The operator of a bench press swings this arm round by a ball at its end to turn a vertical screw. All heights are from the hub's underside.

- Screw: 11.9 mm square, 15 mm long, rising from an 18 mm collar that supports the hub. An 18 mm cap clamps the hub from above, at 16 mm.
- Ball: 36 mm, with its centre 152 mm from the screw's axis and 92.5 mm below the hub's underside. It has a 12 mm flat and an M6 stud that stands out 12.5 mm.
- The fixed nut beneath comes within 13 mm of the hub's underside; beside the ball the frame reaches less than 95 mm from the axis.
- Load: 500 N, horizontal, at the ball's centre, at the peak of a slammed stroke.
- Handled all day, indoors.
- 2,000 a year.

A bent arm with a thick hub and a slim bar suits drop forging. I use 42CrMo4, hardened, tempered and blackened. The bend lies in the parting plane, with 5 degrees of draft.

The bar runs out level, clear of the frame, then bends down through 80 degrees on a 51 mm radius to bring the ball to its place. It is 13.5 mm thick and tapers to 12 mm at the ball's flat. Where it leaves the root, 39 mm out, 500 N at a 113 mm lever gives 234 MPa in bending. The drop to the ball adds 105 MPa in torsion.

The hub is 30 mm across, which leaves 6.5 mm of metal at the corners of the broached 12 mm square. The forging has 2.5 mm of stock on both hub faces, so they mill flat despite the draft. The bar's end is tapped M6, 14.5 mm deep.

The model, in CadQuery:

```python
"""Arm."""

from math import cos, radians, sin, tan
import cadquery as cq

BLEND_R = 3
SQUARE = 12
STUD_M = 6
HUB_D, HUB_H, ROOT_L, ROOT_W, ROOT_H = 30, 16, 39, 14, 15
BAR_D, BAR_END_D, BAR_Z, BAR_RUN, BEND_R, BEND, BAR_DROP = 13.5, 12, 8.7, 91.5, 51, 80, 43
FORGE_DRAFT, FORGE_STOCK = 5, 2.5
BALL_TAP = 14.5
BALL_DRILL = 18
BAR_WAY = cq.Vector(cos(radians(BEND)), 0, -sin(radians(BEND)))
BEND_END = cq.Vector(BAR_RUN + BEND_R * sin(radians(BEND)), 0, BAR_Z - BEND_R * (1 - cos(radians(BEND))))
# Lengthwise through the bar's end, with local y up the bar's axis
BAR_END = cq.Plane(
    origin=BEND_END + BAR_WAY * BAR_DROP,
    xDir=(0, 1, 0),
    normal=(sin(radians(BEND)), 0, cos(radians(BEND))),
)


def turned(points):
    """The solid that an outline (r, z) sweeps about the axis of the bar's end."""
    return cq.Workplane(BAR_END).polyline(points).close().revolve(360, (0, 0, 0), (0, 1, 0))


def drafted(points, width, draft):
    """An outline (x, z), drawn out with draft to both sides of the parting."""
    half = cq.Workplane("XZ").polyline(points).close().extrude(width / 2, taper=draft)
    return half.mirror("XZ", union=True)


def blind_hole(d, tap_depth, drill_depth):
    """A blind M6 hole, sunk from the bar's end, with the drill's point."""
    core = (d - 1) / 2
    return turned([(0, 0), (d / 2, 0), (d / 2, tap_depth), (core, tap_depth), (core, drill_depth), (0, drill_depth + core * tan(radians(31)))])


# Hub and root
root = (
    cq.Workplane("XY")
    .polyline([(0, -ROOT_W / 2), (ROOT_L - 1.5, -ROOT_W / 2), (ROOT_L, 0), (ROOT_L - 1.5, ROOT_W / 2), (0, ROOT_W / 2)])
    .close()
    .extrude(HUB_H)
)

# The dies' hub and root overlap, so that their drafted faces meet in sharp inner corners
low, high, hub = -FORGE_STOCK, HUB_H + FORGE_STOCK, HUB_D / 2 + 1
hub_tip = hub + 1 + (HUB_H / 2 - 0.1) * 4 / (FORGE_STOCK + 0.1)
root_low = 0.1 - (hub + 1) * (HUB_H - ROOT_H - 0.1) / (ROOT_L - hub)
hub_die = drafted([(-hub, low), (hub - 3, low), (hub_tip, HUB_H / 2), (hub - 3, high), (-hub, high)], HUB_D + 2, FORGE_DRAFT)
root_die = drafted([(0, root_low), (ROOT_L + 1, HUB_H - ROOT_H), (ROOT_L + 1, HUB_H - 0.1), (0, HUB_H - 0.1)], HUB_D + 2, FORGE_DRAFT)
arm = (
    cq.Workplane("XY")
    .circle(HUB_D / 2)
    .extrude(HUB_H)
    .union(root)
    .edges("|Z")
    .filter(lambda e: 0 < e.Center().x < HUB_D / 2)
    .fillet(BLEND_R)
    .intersect(hub_die.union(root_die))
    .cut(cq.Workplane("XY").rect(SQUARE, SQUARE).extrude(HUB_H))
)

# Bar
path = (
    cq.Workplane("XZ")
    .moveTo(ROOT_L - 3, BAR_Z)
    .lineTo(BAR_RUN, BAR_Z)
    .threePointArc(
        (BAR_RUN + BEND_R * sin(radians(BEND / 2)), BAR_Z - BEND_R * (1 - cos(radians(BEND / 2)))),
        (BEND_END.x, BEND_END.z),
    )
)
bar = cq.Workplane("YZ", origin=(ROOT_L - 3, 0, BAR_Z)).circle(BAR_D / 2).sweep(path)
bar_end = turned([(0, 0), (BAR_END_D / 2, 0), (BAR_D / 2, BAR_DROP), (0, BAR_DROP)])

result = arm.union(bar).union(bar_end).cut(blind_hole(STUD_M, BALL_TAP, BALL_DRILL))
```
